- Carries the left leg beside the pelvis and joins it to the torso frame and the rear beam.
- Datum: midway between the hip axes. X to the left, Y rearward, Z up.
- Leg bracket: 50 mm wide (Y ±25), 56 high, 18 thick. It enters from the inner side and rocks ±2° about a position tilted 2° from upright, on an 8 mm pin along Y at X 213.4, Z 127. M10 × 20 set screws, 21 mm above and below the pin, press on its outer face.
- Torso frame on the plane X 201: M5 screws at Y 36 and 114, Z 110 and 142.
- Rear tongue on the plane Y 150: M6 screws at X 210 and 236, Z 112 and 144.
- A lid closes the top at Z 159, with M4 screws at X/Y 238/−24, 208/36 and 223/141.
- The hip drive turns below: stay above Z 85.
- Load: 87 N·m about X. Yearly need: 60.

The interfaces lie on five faces of one block, so I mill it from 6061-T6, 44 × 182 × 62 mm, and hollow it from the top.

- **Box:** a 56 mm deep pocket leaves a 6 mm floor and 4 mm side walls. Two walls 62 mm high give 5,100 mm³, so 87 N·m makes 17 MPa. The lid closes the section.
- **Fork:** a 50.1 mm slot guides the bracket with 0.1 mm of play. Its floor is tilted 2° and lies 10 mm outside the pin, so the bracket meets it at both ends of its rocking.
- **Set screws:** about 21 mm of metal stays outside the slot, enough thread for the M10 screws.
- **Pin:** the hole is 7.98 mm for a press fit, drilled undersize and then reamed from the front through both cheeks.
- **Lands:** the pocket steps back to leave 20 and 15 mm behind the M5 threads, and 19 mm at the rear for the M6 threads.

The part in CadQuery (millimetres):

```python
"""Pelvic arm left."""

import math
import cadquery as cq

LEFT, RIGHT = 1, -1
SIDES = {LEFT: "left", RIGHT: "right"}
LEAN, SPLAY = 4, 4  # each leg leans inward, and can be set outward by so much
HIP_X = 209
DOWEL_SEAT = {4: 3.98, 5: 4.98, 6: 5.98, 8: 7.98}
OUTPUT_Z = -1.5
BRACKET_W = 50
BRACKET_T = 12
PIVOT_X = -127
PIVOT_D = 8
KNUCKLE_H = 56
KNUCKLE_T = 18
PIVOT_Z = KNUCKLE_T / 2 - BRACKET_T
SET_SCREW_D = 10
SET_SCREW_XS = (-21, 21)
ARM_IN = 201
ARM_OUT = 245
ARM_FRONT = -32
ARM_BACK = 150
ARM_Z = 97
ARM_TOP = 159
ARM_X, BEAM_Z = (ARM_IN + ARM_OUT) / 2, (ARM_Z + ARM_TOP) / 2
ARM_CAP_SCREWS = [(238, -24), (208, 36), (ARM_X, 141)]
ARM_POCKET_Y = 41
TONGUE_SCREWS = [(ARM_X + a * 13, BEAM_Z + b * 16) for a in SIDES for b in SIDES]
FRAME_SCREWS = [(y, z) for y in (36, 114) for z in (110, 142)]


def polar(r, angle):
    return r * math.cos(math.radians(angle)), r * math.sin(math.radians(angle))


def panel(x0, x1, y0, y1, r, z, height):
    """A block between these limits, with rounded upright edges, up from z."""
    return (
        cq.Workplane("XY", origin=((x0 + x1) / 2, (y0 + y1) / 2, z))
        .rect(x1 - x0, y1 - y0)
        .extrude(height)
        .edges("|Z")
        .fillet(r)
    )


def hip_place(side):
    """A hip's axis in the pelvis, with the leg hanging straight."""
    out, drop = polar(1, LEAN)
    return cq.Location(cq.Plane((side * HIP_X, 0, 0), (-side * drop, 0, -out), (side * out, 0, -drop)))


def splay_place(side):
    """The hip bracket's pivot in the pelvis, turned to the middle of the splay setting."""
    return (
        hip_place(side)
        * cq.Location((PIVOT_X, 0, OUTPUT_Z + PIVOT_Z))
        * cq.Location((0, 0, 0), (0, 1, 0), -SPLAY / 2)
    )


def knuckle_face(x):
    """How far the knuckle's outer face lies from the pivot there, with the leg set fully inward."""
    flat, rise = polar(1, SPLAY / 2)
    return round((KNUCKLE_T / 2 - x * rise) / flat, 2)


def knuckle_seat(side):
    return splay_place(side) * cq.Location((0, 0, knuckle_face(-KNUCKLE_H / 2)))


seat = cq.Plane(knuckle_seat(LEFT))
pivot_x, _, pivot_z = splay_place(LEFT).toTuple()[0]

arm = panel(ARM_IN, ARM_OUT, ARM_FRONT, ARM_BACK, 4, ARM_Z, ARM_TOP - ARM_Z)
for inside, front, back in ((20, 30, 106), (4, ARM_POCKET_Y, 106), (15, ARM_POCKET_Y, ARM_BACK - 19)):
    arm = arm.cut(panel(ARM_IN + inside, ARM_OUT - 4, front, back, 9, ARM_TOP - 56, 56))

# the fork for the hip bracket; its floor ends the splay setting both ways
arm = arm.cut(cq.Workplane(seat).rect(2 * KNUCKLE_H, BRACKET_W + 0.1).extrude(-30))
arm = arm.cut(
    cq.Workplane(seat).pushPoints([(x, 0) for x in SET_SCREW_XS]).circle(SET_SCREW_D / 2).extrude(30)
)

# drilled from the front, where the pin's end shows
arm = arm.cut(
    cq.Workplane("XZ", origin=(pivot_x, ARM_FRONT, pivot_z))
    .circle(DOWEL_SEAT[PIVOT_D] / 2)
    .extrude(-(ARM_POCKET_Y + 2 - ARM_FRONT))
)

arm = arm.cut(cq.Workplane("XY", origin=(0, 0, ARM_TOP)).pushPoints(ARM_CAP_SCREWS).circle(4 / 2).extrude(-9))
arm = arm.cut(cq.Workplane("XZ", origin=(0, ARM_BACK, 0)).pushPoints(TONGUE_SCREWS).circle(6 / 2).extrude(14))
arm = arm.cut(cq.Workplane("YZ", origin=(ARM_IN, 0, 0)).pushPoints(FRAME_SCREWS).circle(5 / 2).extrude(12))

result = arm
```
